- Pulls a drum's hoop down to tighten the head; the player turns it with a standard drum key for 5 mm squares.
- Datum: top of the hoop's ear, which has a 6 mm hole. A washer 5.7 × 11 × 1 mm lies on it.
- Below, a captive nut with a No. 12-24 thread (5.5 mm, pitch 1.058 mm) reaches from 37.1 to 46.1 mm under the datum with a new head fitted.
- A wall stands 54.3 mm under the datum. The ear must still be able to come down at least 7 mm.
- Pull: 500 N, with repeated turning under load.
- Damp rooms and sweaty hands.
- 36,000 a year.

The length follows from two limits. With the washer in place, 47 mm under the collar puts the tip 46 mm below the ear, so it fills the nut at the start. After 8 mm of tuning the tip is at 54 mm, just short of the wall.

At 36,000 a year I cold head it from C10C wire and roll the thread, then chrome it. Rolling raises 4.8 mm wire to the 5.5 mm thread, so nothing is cut away. The thread begins 3 mm under the collar. Its stress area is about 15.6 mm², so 500 N gives 32 MPa, and mild steel is ample.

The 9 mm collar bears on the washer and is 2.5 mm thick. Above it stands the 5 mm square, 8.5 mm tall, with its corners rounded to 6.4 mm across, which keeps the upset modest.

CAD program (FreeCAD, mm):

```python
"""Tension rod. z = 0 is the underside of the collar; the top of the ear lies at z = -1, under the washer."""

import FreeCAD as App
import Part
from FreeCAD import Vector

ROD_D = 5.5
ROD_L = 47
ROD_WIRE = 4.8
ROD_PLAIN = 3
ROD_COLLAR_D, ROD_COLLAR_H, KEY_AF, KEY_D, ROD_HEAD_H = 9, 2.5, 5, 6.4, 11

tip = Part.makeCone(ROD_D / 2 - 0.5, ROD_D / 2, 0.5, Vector(0, 0, -ROD_L))
shank = Part.makeCylinder(ROD_D / 2, ROD_L - ROD_PLAIN - 0.5, Vector(0, 0, 0.5 - ROD_L))
neck = Part.makeCylinder(ROD_WIRE / 2, ROD_PLAIN, Vector(0, 0, -ROD_PLAIN))

collar = Part.makeCylinder(ROD_COLLAR_D / 2, ROD_COLLAR_H)
rims = [e for e in collar.Edges if isinstance(e.Curve, Part.Circle)]
collar = collar.makeFillet(0.5, rims)

key_h = ROD_HEAD_H - ROD_COLLAR_H
key = Part.makeCylinder(KEY_D / 2, key_h, Vector(0, 0, ROD_COLLAR_H)).common(
    Part.makeBox(KEY_AF, KEY_AF, key_h, Vector(-KEY_AF / 2, -KEY_AF / 2, ROD_COLLAR_H))
)

result = tip.multiFuse([shank, neck, collar, key]).removeSplitter()
Part.show(result)
```
